In a jointed cockroach dummy, this link connects the body to the thigh of the left middle leg. Its datum is the upright hip axis at the lap face, under which the thigh's tongue turns, 1.5 mm thick with a 1.5 mm eye radius. The thigh folds to 48 degrees against this link and swells to 2.9 mm wide. It opens to 92 degrees, where a heel on its eye, 1.65 mm from the axis, stops against this link. A 1.0 × 3.5 mm thread-forming screw comes from below, its first 1.96 mm inside a sleeve, and the belly leaves 1.8 mm above the lap face.

The crosswise body hinge lies 7.6 mm forward, 3.2 up and 0.7 outward. There the link turns through 28 degrees on a sleeve 1.9 mm across and 2.32 long, beside a rubber ring of 0.8 mm cord that wants 0.18 mm of squeeze. The body has a flat stop 1.85 mm above that axis. A foot up to 18 mm further out may be pushed with 1 N. Twenty a year.

The two hinge axes stand at right angles, so the link is a lofted plate between an upright tongue at the body and a horizontal lap at the hip. Sintered PA12 makes that twisted shape without tooling and bends before it breaks.

The sleeve less the squeezed ring, 2.32 − 0.62, sets the body tongue at 1.7 mm. Its neck is 2.9 mm deep. The pushed foot twists it with 18 / (0.235 × 2.9 × 1.7²) = 9 MPa, a third of the 28 that nylon bears in shear, 0.58 × 48. Two heels on the eye meet the flat stop 28 degrees apart.

The link can't be used straight from the printer: sintering strays by some 0.2 mm, more than the ring's whole squeeze of 0.18 and the sleeve's play of 0.05. So 0.3 mm of stock is printed on the tongue's outer face, where the ring sits. Mill it off to 1.70 ± 0.05 mm, as far as the link's shoulder, so that neck and heels don't stand up under the ring. The eye's hole and the hip's pilot are printed 0.3 mm narrower; drill them to 1.95 and 0.8 mm. That takes away their printed countersinks, so cut these again, 2.15 and 1.0 mm across. At 0.5 mm the pilot may sinter shut; then drill it in the middle of the boss. The model below is the link as printed, with these allowances.

At the hip the boss is 1.6 mm high, about all that the belly allows, and the screw gets 1.54 mm of thread in a 0.8 mm pilot. That is short, so it must be tightened gently. The underside is hollowed to the thigh's own shape with 0.12 mm of play, which lets the thigh fold to 48 degrees, where its neck meets a slanted wall. Sintering's 0.2 mm can use up that play, so fold each thigh at assembly and scrape the hollow where it rubs before the neck meets the wall.

The model, in CadQuery:

```python
"""Left middle coxa, as printed."""

import math
import cadquery as cq


class Hinge:
    def __init__(self, head, pilot, sleeve, ring, tongue, boss, eye, floor, neck):
        self.head, self.pilot, self.sleeve = head, pilot, sleeve
        self.ring = ring  # the O-ring's cord
        self.tongue, self.boss, self.floor = tongue, boss, floor
        self.eye = eye  # a radius, the boss's too
        self.neck = neck  # half its width


ROOT = Hinge(head=(3.0, 0.4), pilot=1.0, sleeve=1.9, ring=0.8, tongue=1.7, boss=3.1, eye=1.7, floor=1.85, neck=1.45)  # body-coxa
HIP = Hinge(head=(2.8, 0.3), pilot=0.8, sleeve=1.7, ring=0.6, tongue=1.5, boss=1.6, eye=1.5, floor=1.65, neck=1.3)  # coxa-femur
KNEE = HIP
RING_SQUEEZE = 0.23
LAP_PLAY = 0.02  # the tongue is drawn so far off the boss that its ring presses it on
RUNNING_PLAY = 0.05
SEAT_STOCK = 0.3  # printed on the ring's seat, and milled off to the tongue's thickness
DRILL_STOCK = 0.3  # both holes are printed so much narrower, and drilled to size
LEAD_IN = 0.1  # the countersink of each hole; cut again after drilling, so that the sleeve enters the eye, and the screw the boss
HEEL = (0.3, 0.8)  # from and to where a tongue's stop meets the rebate's floor, sideways from the screw, as shares of the eye
LEG_Y, HEAD_CLEAR = 2.4, 0.15  # coxae from the midline; the screws' heads over the floor
COXA_SLOPE, COXA_SHOULDER_OUT, COXA_NECK = 20, 0.85, 3.0
ROOT_HEIGHT, COXA, FEMUR = 5.6, 7.6, 8.5
SWING, HIP_LEAST = 28, 48
THIGH_WIDTH = 2.9
FOLD_PLAY = 0.12  # between a coxa and its folded thigh


def polar(length, angle):
    return cq.Vector(length * math.cos(math.radians(angle)), length * math.sin(math.radians(angle)))


def tongue(hinge, length, stops, plane):
    """An eye on a flat neck. Each of the stops, (turn, 1 for the greatest or -1 for the least), is a heel that meets the rebate's floor."""
    lap = cq.Workplane(plane).workplane(offset=-LAP_PLAY)
    blade = lap.circle(hinge.eye).extrude(-hinge.tongue - SEAT_STOCK)
    blade = blade.union(lap.moveTo(length / 2, 0).rect(length, 2 * hinge.neck).extrude(-hinge.tongue))
    for turn, way in stops:
        heel = [(0, 0), (-0.9 * hinge.eye, 0), *((-hinge.floor, way * aside * hinge.eye) for aside in HEEL), (0, way * 0.95 * hinge.eye)]
        blade = blade.union(lap.transformed(rotate=(0, 0, -turn)).polyline(heel).close().extrude(-hinge.tongue))
    return blade


def neck_length(hinge, least):
    """How far a tongue runs flat, to pass under the link before when the angle between them is the least."""
    way = polar(1, least)
    return max((hinge.eye + hinge.neck * way.x) / way.y, hinge.eye + 0.5) + 0.1


def grip(hinge):
    """From the boss to the screw's head: the sleeve's length."""
    return round(hinge.tongue + hinge.ring * (1 - RING_SQUEEZE), 2)


def lap_height(hinge):
    """Of an upright hinge's lap face over the floor."""
    return HEAD_CLEAR + hinge.head[1] + grip(hinge)


def knuckle(hinge):
    return cq.Workplane("XY").circle(hinge.eye).extrude(hinge.boss).faces(">Z").edges().fillet(0.4 * hinge.eye)


def rebate(hinge, fold):
    """The room under a boss for the next link's tongue; where that link folds back by the turn fold, its neck stops on a slanted wall."""
    reach = 6
    room = cq.Workplane("XY").box(reach, 2 * reach, reach, centered=(False, True, False)).translate((-hinge.floor, 0, -reach))
    folded = (
        cq.Workplane("XY")
        .box(reach, reach, reach, centered=False)
        .translate((0, -hinge.neck, -reach))
        .rotate((0, 0, 0), (0, 0, 1), fold)
    )
    return room.union(folded)


def led_in_hole(d, mouth, depth):
    """A hole up from its countersunk mouth at that height."""
    profile = [(0, mouth - LEAD_IN), (d / 2 + 2 * LEAD_IN, mouth - LEAD_IN), (d / 2, mouth + LEAD_IN), (d / 2, mouth + depth), (0, mouth + depth)]
    return cq.Workplane("XZ").polyline(profile).close().revolve(360, (0, 0, 0), (0, 1, 0))


def eye_hole(hinge):
    return led_in_hole(hinge.sleeve + RUNNING_PLAY - DRILL_STOCK, -LAP_PLAY - hinge.tongue - SEAT_STOCK, hinge.tongue + LAP_PLAY + SEAT_STOCK)


def pilot_hole(hinge):
    return led_in_hole(hinge.pilot - DRILL_STOCK, 0, hinge.boss + 0.5)


def limb_section(x, width, low, high, roundness, aside=0):
    face = cq.Face.makePlane(high - low, width)
    face = face.fillet2D(roundness * min(width, high - low), face.Vertices())
    return face.moved(cq.Location(cq.Plane.named("YZ", (x, aside, (low + high) / 2)))).outerWire()


def coxa_root():
    """The middle of a left coxa's lap face at the body, from its hip."""
    return cq.Vector(-COXA, LEG_Y - ROOT.boss, ROOT_HEIGHT - lap_height(HIP))


def thigh(grow=0.0):
    """The swelling of a femur, from its neck to the knee."""
    neck, shoulder = neck_length(HIP, HIP_LEAST), FEMUR - KNEE.floor - 0.1
    rows = [(neck - 0.1, 2 * HIP.neck - 0.1, 0.02 - HIP.tongue, -0.06, 0.15), (neck + 0.4 * (shoulder - neck), THIGH_WIDTH, -HIP.tongue - 0.2, 0.55 * KNEE.boss, 0.35),
            (shoulder, 0.5 * THIGH_WIDTH + 0.85 * KNEE.eye, 0.1 - HIP.tongue, KNEE.boss - 0.05, 0.25), (FEMUR, 2 * KNEE.eye - 0.4, -0.6, KNEE.boss - 0.25, 0.25)]
    sections = [limb_section(x, width + 2 * grow, low - grow, high + grow, roundness) for x, width, low, high, roundness in rows]
    return cq.Workplane(obj=cq.Solid.makeLoft(sections))


rise, shoulder, slope = coxa_root().z, ROOT.eye + 0.3 - COXA, polar(1, COXA_SLOPE)
root = cq.Plane(origin=coxa_root(), xDir=(slope.x, 0, -slope.y), normal=(0, 1, 0))
width, floor = 2 * HIP.eye, -HIP.floor - 0.05
fold = HIP_LEAST - 180
rows = [(shoulder, 3.3, min(0.8, rise - 6.2 - 0.95 * shoulder), rise + 0.8, 0.3, -COXA_SHOULDER_OUT),
        (0.4 * shoulder + 0.6 * floor, width + 0.1, -1.0, 0.45 * rise + 0.75 * HIP.boss, 0.3, -0.3 * COXA_SHOULDER_OUT),
        (floor, width - 0.1, -HIP.tongue, HIP.boss + 0.25, 0.2), (0, width - 0.3, -0.7, HIP.boss - 0.25, 0.2)]

link = (
    cq.Workplane(obj=cq.Solid.makeLoft([limb_section(*row) for row in rows]))
    .union(knuckle(HIP))
    .union(tongue(ROOT, COXA_NECK, [(COXA_SLOPE - 90, -1), (COXA_SLOPE - 90 + SWING, 1)], root))
    .cut(rebate(HIP, fold))
    .cut(thigh(FOLD_PLAY).rotate((0, 0, 0), (0, 0, 1), fold))
    .cut(pilot_hole(HIP))
    .cut(cq.Workplane(obj=eye_hole(ROOT).val().moved(cq.Location(root))))
)

result = link
```
